This is the foot of a welded steel bracket that alone carries a gantry's lift column on an aluminium deck.

Datum: deck face, column centre line, and the column's back plane at x = 0. On the foot stand an upright plate (x = 0 to 8, 160 mm wide), an 80 mm square tube (x = 8 to 88, centred) and an 8 mm rib on each side of the tube. The deck has M10 threads at x = 35 and 76, y = ±63, and two 6 mm pins at x = 35 and 76, y = 0, which stand 10 mm proud. A guard's inner faces lie at x = 98 and y = ±85.

In an emergency stop the column tips toward negative x with an estimated 1,100 N m, and with less in other directions. The column must stand square to the deck after welding. We build 30 a year.

Everything above hangs on this plate, so it is S235 like the rest of the weldment, 94 x 160 mm and 12 mm thick when finished. It is plasma cut from thicker plate. Welding pulls it out of flat, so the underside is faced, and the holes made, only after welding and stress relief.

Tipping about the edge at x = 0 bends the plate most: 1,100 N m / 184 mm is about 6 kN on each outer bolt. From there to the tube's wall is 23 mm. Over a strip 36 mm wide and 12 mm thick that gives about 160 MPa, below the 235 MPa at which S235 yields.

The two pin holes are reamed through at 6.03 mm, under the tube. The pins end 2 mm below the plate's top.

CAD program (CadQuery, mm):

```python
"""Bracket sole."""

import cadquery as cq

CLEARANCE = {3: 3.4, 4: 4.5, 5: 5.5, 6: 6.6, 8: 9, 10: 11, 12: 13.5, 16: 17.5}
LEAD_IN = 0.5
DOWEL = 6
DOWEL_PLAY = 0.03  # each pair of dowels is pressed into one piece and slides into the other, which is reamed this much over
BRACKET_T = 12
BRACKET_WIDTH = 160
BRACKET_SOLE = 94
BRACKET_BOLTS_X, BRACKET_BOLT_Y, BRACKET_DOWEL_X = (35, 76), 63, (35, 76)


def make_bracket_sole():
    """Its underside is faced after welding, square to the upright."""
    bolts = [(x, y) for x in BRACKET_BOLTS_X for y in (-BRACKET_BOLT_Y, BRACKET_BOLT_Y)]
    dowels = [(x, 0) for x in BRACKET_DOWEL_X]
    return (
        cq.Workplane("XY")
        .box(BRACKET_SOLE, BRACKET_WIDTH, BRACKET_T, centered=(False, True, False))
        .faces(">Z")
        .workplane(origin=(0, 0, 0))
        .pushPoints(bolts)
        .hole(CLEARANCE[10])
        .faces(">Z")
        .workplane(origin=(0, 0, 0))
        .pushPoints(dowels)
        .hole(DOWEL + DOWEL_PLAY)
        .faces("<Z")
        .edges(cq.selectors.RadiusNthSelector(0))
        .chamfer(LEAD_IN)
    )


result = make_bracket_sole()
```
